Closes the battery bay under a children's robot. Only an adult with a screwdriver may open it, and its screws must stay with it. Datum: the plane of the bay's mouth, at its centre, heights upward.
- Mouth: 74.6 x 20 mm inside, 78.4 x 23.8 mm over its rim.
- The robot's underside is at +5. Four holes in it, at (±22, ±17), are 3.1 mm wide up to +7.3; there the pilots for the thread begin.
- Screws: 2.6 x 14 mm, heads 4.9 mm across and 2.2 mm high; a plain neck 1.9 mm thick for the first 8 mm, then 6 mm of thread.
- Cell: 48 g, its underside at +1.4, with a 2 mm foam pad beneath it.
- The floor is at -9; keep 5 mm free above it.
- Falls from 850 mm, in which the cell lands on the cover. 20,000 a year.

In a fall the cell brings 0.048 x 9.81 x 0.85 = 0.4 J onto the cover. I answer with a 3 mm ABS plate, a 1.5 mm lip that enters the mouth and stiffens it, and screws at four points. The plate's underside stays 6 mm above the floor.

The screws stand outside the bay, so two cross-pieces carry ears out to them. On each ear a pillar rises 5 mm to the robot's underside, and tightening does not bend the ear.

The screw's neck keeps it captive. Each pillar has a 1.2 mm web with a 2.2 mm hole, which the thread cuts through once, at assembly. Above the web the bore is 3.1 mm. A loosened screw leaves its pilot after 6 mm and can fall back 6.8 mm before the thread meets the web, so it spins free and stays in the cover.

The heads lie sunk in the plate. Everything draws straight, so the tool has no slides.

The model, in CadQuery:

```python
"""Battery cover."""

import cadquery as cq

BASE_Z = 14
WALL = 2
DRAFT = 1
RIB = 1.4  # at the root
RIB_DRAFT = 0.6
LIP_H = 1.5
SCREW_HEAD_D = 4.9
BOSS_D = 5.5
BAY_Y = 26.5
BAY_L = 74.6
BAY_W = 20
BAY_Z = 9
SADDLE_X = 22
COVER_T = 3
COVER_SCREWS = [(x * SADDLE_X, BAY_Y + y * 17) for x in (-1, 1) for y in (-1, 1)]
COVER_EAR = 14
PILLAR_D = 8.5
COVER_SEAT = 8.3  # of the screws' heads, which lie sunk in the cover
WEB_T = 1.2  # the screw cuts through this web once, and is captive from then on
WEB_HOLE = 2.2
RELIEF_D = 3.1  # plain bore in the pillar and in the base, in which the loosened thread spins free


def discs(d, at, start, end, draft=0):
    """Round prisms from one height to another; with draft they narrow on the way."""
    return (
        cq.Workplane("XY", origin=(0, 0, start))
        .pushPoints(at)
        .circle(d / 2)
        .extrude(end - start, taper=draft)
    )


def pad(w, h, r, start, end, draft=0):
    """A rounded rectangular prism from one height to another; with draft it narrows on the way."""
    sketch = cq.Sketch().rect(w, h).vertices().fillet(r).reset()
    return (
        cq.Workplane("XY", origin=(0, 0, start))
        .placeSketch(sketch)
        .extrude(end - start, taper=draft)
    )


COVER_W = BAY_W + 2 * WALL - 0.2

ears = [(x, y - BAY_Y) for x, y in COVER_SCREWS]
seat = COVER_SEAT - BAY_Z

# the plate's outline: first the inner corners beside the ears, then the outer ones
inner_corners = cq.selectors.BoxSelector(
    (-SADDLE_X - COVER_EAR / 2 - 1, -COVER_W / 2 - 0.1, -1),
    (SADDLE_X + COVER_EAR / 2 + 1, COVER_W / 2 + 0.1, 1),
)
plate = (
    cq.Sketch()
    .rect(BAY_L + 2 * WALL - 0.2, COVER_W)
    .push([(-SADDLE_X, 0), (SADDLE_X, 0)])
    .rect(COVER_EAR, 2 * ears[-1][1] + PILLAR_D + 2)
    .reset()
    .clean()
    .vertices(inner_corners)
    .fillet(2)
    .reset()
    .vertices(">X or <X")
    .fillet(1 + WALL)
    .reset()
    .vertices(">Y or <Y")
    .fillet(5)
    .reset()
)
cover = cq.Workplane("XY").placeSketch(plate).extrude(-COVER_T, taper=DRAFT)

# four pillars that stand against the robot's underside, each with a captive screw
cover = (
    cover.union(discs(PILLAR_D, ears, 0, seat + WEB_T + 0.5, DRAFT))
    .union(discs(BOSS_D + 0.5, ears, 0, BASE_Z - BAY_Z, DRAFT))
    .cut(discs(SCREW_HEAD_D + 0.5, ears, -COVER_T, seat, DRAFT))
    .cut(discs(WEB_HOLE, ears, seat, seat + WEB_T))
    .cut(discs(RELIEF_D, ears, BASE_Z - BAY_Z, seat + WEB_T, RIB_DRAFT))
)

# a lip that enters the bay and stiffens the plate
cover = cover.union(pad(BAY_L - 0.5, BAY_W - 0.5, 1.5, 0, LIP_H, DRAFT)).cut(
    pad(BAY_L - 0.5 - 2 * RIB, BAY_W - 0.5 - 2 * RIB, 0.5, LIP_H, 0, DRAFT)
)

result = cover
```
